Each end of a power fuse snaps into one of these clips on a circuit board, and must come out again by hand. Datum: the board's face under the fuse's middle; x along the fuse, z up, in mm.

- Fuse 14 × 51 to IEC 60269: caps 14.3 in diameter, 13 long, ending at x 25.5; axis at z 12.
- The clip must also keep the fuse from sliding endways.
- Board 1.6 thick, with four soldering holes of 2.5 at x 10.8 and 25.7, y ±3.3.
- Current: 33 A without a time limit, and 40 A for some minutes; the clips of the bypass fuse carry up to its 50 A on an overload.
- Indoor air, warmed by the fuse.
- 32,000 a year.

The clip has to be spring and conductor at once. Phosphor bronze strip, 0.6 thick, does both. It is blanked, formed on a multi-slide and tinned for soldering.

Two jaws, 11 wide, wrap the cap. They are formed 0.2 a side too close, which presses each with about 3 × 110,000 × 0.2 × 0.2 / 11.4³ = 9 N. Above the fuse's axis they narrow to a neck, then flare to guide the fuse in.

Passing the neck spreads each jaw by about 1.4, for a bending stress near 3 × 110,000 × 0.3 × 1.4 / 15.9² = 550 MPa. That is close to the limit of spring-hard strip, so repeated fuse changes are to be tested.

At 50 A the two jaws, 13 mm² together, lose about 0.25 W. Four legs, each 1.2 wide, pass the board by 1.5 and spread the current into its copper. Their outer corners lie √(0.9² + 0.6²) = 1.08 from the holes' middles, which leaves 0.17. Legs 1.6 wide would reach 1.20 and leave 0.05, less than forming and drilling vary.

A tongue bent up at x 26.4 stops the fuse, with 0.9 of play at that end.

The part in CadQuery (millimetres):

```python
"""Fuse clip. The fuse lies along x, with its middle at x = 0. The jaws are drawn free, a little closer than its cap."""

import math
import cadquery as cq

BOTH = (-1, 1)
BOARD_T = 1.6
LEAD_TRIM = 1.5
MAIN_FUSE = (14.3, 51)
MAIN_FUSE_Z = 12
CLIP_T, CLIP_JAW, CLIP_GRIP, CLIP_STOP = 0.6, (13, 24), 0.2, (26.4, 2.6)  # along the fuse, from its middle; the stop's width
CLIP_LEG_X, CLIP_LEG_Y, CLIP_LEG_W = (10.8, 25.7), 3.3, 1.2  # so narrow that the legs' corners clear their holes of 2.5


def bent(line, t, radii):
    """The section of a bent sheet: one face follows the line, and the metal lies to its left. Each bend has its own inner radius."""
    near = [cq.Vector(*p) for p in line]
    ways = [(b - a).normalized() for a, b in zip(near, near[1:])]
    lefts = [cq.Vector(-way.y, way.x) for way in ways]
    far = [p + (a + b) * (t / (1 + a.dot(b))) for p, a, b in zip(near, lefts[:1] + lefts, lefts + lefts[-1:])]
    section = cq.Sketch().polygon([*near, *far[::-1], near[0]])
    for p, q, a, b, r in zip(near[1:], far[1:], ways, ways[1:], radii):
        outer, inner = (p, q) if a.cross(b).z > 0 else (q, p)
        section = section.reset().vertices(cq.selectors.NearestToPointSelector(inner.toTuple())).fillet(r)
        section = section.reset().vertices(cq.selectors.NearestToPointSelector(outer.toTuple())).fillet(r + t)
    return section.reset()


t, r, z, tip, wrap = CLIP_T, MAIN_FUSE[0] / 2, MAIN_FUSE_Z, -BOARD_T - LEAD_TRIM, math.radians(25)
seat, rise = r / math.cos(wrap) - CLIP_GRIP, 4.5
neck, inner, outer = seat - rise * math.tan(wrap), CLIP_LEG_X[0] - t / 2, CLIP_LEG_X[1] + t / 2
jaw, radii = [(neck + 1.5, z + rise + 3), (neck, z + rise), (seat, z), (neck, z - rise), (neck, t)], [2 * t, r, 2 * t, 2 * t]

clip = (
    cq.Workplane("YZ", origin=(CLIP_JAW[0], 0, 0))
    .placeSketch(bent(jaw + [(-y, h) for y, h in jaw[::-1]], t, radii + radii[::-1]))
    .extrude(CLIP_JAW[1] - CLIP_JAW[0])
)
clip = clip.union(
    cq.Workplane("XY", origin=((inner + outer) / 2, 0, 0))
    .rect(outer - inner - 4 * t, 2 * CLIP_LEG_Y + CLIP_LEG_W)
    .extrude(t)
)
legs = bent([(inner, tip), (inner, 0), (outer, 0), (outer, tip)], t, [2 * t, 2 * t])
for s in BOTH:
    clip = clip.union(
        cq.Workplane("XZ", origin=(0, s * CLIP_LEG_Y, 0)).placeSketch(legs).extrude(CLIP_LEG_W / 2, both=True)
    )
stop = bent([(CLIP_STOP[0], z + 1), (CLIP_STOP[0], t), (CLIP_JAW[1], t)], t, [2 * t])
clip = clip.union(cq.Workplane("XZ").placeSketch(stop).extrude(CLIP_STOP[1] / 2, both=True))

result = clip
```
